A prosthetic knee ends its bend on a rubber bumper with two hard rollers inside. This part carries them across the shin, 20.5 mm ahead of the knee axis. Distances are from the leg's mid-plane.

- Shin: two 8 mm bores in line, each from 22.5 to 31.2 mm.
- Rollers: 8 mm bore, one on each side, from 0 to 21.8 mm. The knee lands on their collars between 14 and 20 mm.
- Kneeling puts 50 N m on the stop: 2.4 kN, shared by both rollers.
- A plastic cover seats on the shin at 31.2 mm on each side. Its tail, 5.6 mm thick, is held to this part by an M2.5 × 12 countersunk screw.
- It must slide out for service once the covers are off.
- 400 a year; sweat and damp.

Bending calls for a hardened steel. Each roller brings 1.2 kN at about 17 mm, and the shin holds the pin at about 27 mm. Over that 10 mm lever a pin of 8 mm sees about 240 MPa, again and again. Blackened 42CrMo4 would bear that, but not the sweat and damp: blackening holds off little rust, and rust in a gap of 0.02 mm a side can seize the pin in the shin. So it is stainless 420, turned, hardened to about 50 HRC and ground, which bears the 240 MPa as well. It goes in greased, and is greased again at each service, to keep sweat out of the gap: beside stainless steel the shin's aluminium would corrode, and that can seize the pin too.

It is ground to 7.96 mm: 0.04 mm of play lets it slide through both cheeks and the rollers by hand, and 0.4 mm chamfers lead it in. There is no head, so it can leave by either side.

The covers keep it in place. At 62.3 mm it ends 0.05 mm below each cover's seat, so the screws pull the covers tight on the shin and not on the pin. Each end is tapped M2.5, 8 mm deep, for the 6.4 mm of screw that comes through the cover.

The part in OpenSCAD (millimetres):

```openscad
// Stop pin: stainless steel 420, hardened to about 50 HRC and ground; fitted with grease.

$fn = 96;
eps = 0.01;

EDGE = 0.4;  // usual lead-in and edge break
RUN = 0.04;
RECESS_Y = 31.2;
STOP_D = 8;
STOP_TAP = 8;
CAP_SCREW_D = 2.5;
STOP_L = 2 * RECESS_Y - 0.1;
// thread, core hole, pitch
THREADS = [
    [2, 1.6, 0.4],
    [2.5, 2.05, 0.45],
    [3, 2.5, 0.5],
    [4, 3.3, 0.7],
    [5, 4.2, 0.8],
    [8, 6.8, 1.25]
];

// Blind, down from z = 0: the thread, and the core hole two pitches deeper.
module tapped_hole(d, depth) {
    thread = THREADS[search(d, THREADS)[0]];
    core = thread[1];
    pitch = thread[2];
    translate([0, 0, -depth])
        cylinder(d = d, h = depth + eps);
    translate([0, 0, -depth - 2 * pitch])
        cylinder(d = core, h = depth + 2 * pitch);
}

module pin() {
    r = (STOP_D - RUN) / 2;
    difference() {
        rotate_extrude()
            polygon([
                [0, -STOP_L / 2],
                [r - EDGE, -STOP_L / 2],
                [r, -STOP_L / 2 + EDGE],
                [r, STOP_L / 2 - EDGE],
                [r - EDGE, STOP_L / 2],
                [0, STOP_L / 2]
            ]);
        for (end = [0, 1])
            mirror([0, 0, end])
                translate([0, 0, STOP_L / 2])
                    tapped_hole(CAP_SCREW_D, STOP_TAP);
    }
}

pin();
```
